The lid of a grill swings on a pin in each firebox side and rests open on a stop just behind and below it. The firebox there is only two 1 mm enamelled sheets. This part backs them up from inside. The datum is the pin's axis.

- Pin: 8 mm shank, held inside by a hairpin clip. Between sheets and clip there is 6.6 mm of room.
- Stop: M6 screw, 26 mm behind and 40.7 mm below the pin, with a lock nut inside.
- The inner sheet ends 12 mm in front of the pin and 14 mm above it.
- With the lid open and twisted onto one side, it pulls the pin up with 130 N, 12.6 mm out from the wall. It presses the stop down with 175 N, 7 mm out.
- Hot air and smoke from the grill.
- 200,000 a year, one for each side of the grill.

The loads act outside the wall, so they tilt the pin and the stop as well as push them. On the pin the tilting moment is 130 N × 12.6 mm = 1.6 Nm. Two thin sheets would have to resist that over 2 mm, with about 800 N on their hole edges. A 6 mm plate behind them stretches the grip to 8 mm and brings it down to about 200 N. It also leaves 0.6 mm for the clip.

The plate is a plain link with round ends, 16 mm wide and 64 mm long, stamped from S355. It ties pin and stop together, so their opposite pulls meet mostly in the plate. The holes are 8.2 and 6.2 mm. Neither is smaller than the plate is thick, which suits punching.

The part in CadQuery (millimetres):

```python
"""Hinge plate."""

import math

import cadquery as cq

SHEET = 0.8
PIVOT_Y = 207
PIVOT_Z = 194
LID_REAR = 36
PIVOT_D = 11
PLATE_T = 6
PLATE_W = 16
SHANK_D = 8
STOP_AT = (233, PIVOT_Z - LID_REAR + SHEET - PIVOT_D / 2)
PLATE_HOLES = {(0, 0): SHANK_D + 0.2, (STOP_AT[0] - PIVOT_Y, STOP_AT[1] - PIVOT_Z): 6.2}

(x0, y0), (x1, y1) = PLATE_HOLES
spacing = math.hypot(x1 - x0, y1 - y0)
angle = math.degrees(math.atan2(y1 - y0, x1 - x0))

plate = (
    cq.Workplane("XY")
    .pushPoints([((x0 + x1) / 2, (y0 + y1) / 2)])
    .slot2D(spacing + PLATE_W, PLATE_W, angle)
    .extrude(PLATE_T)
)
for point, d in PLATE_HOLES.items():
    plate = plate.cut(cq.Workplane("XY").pushPoints([point]).circle(d / 2).extrude(PLATE_T))

result = plate
```
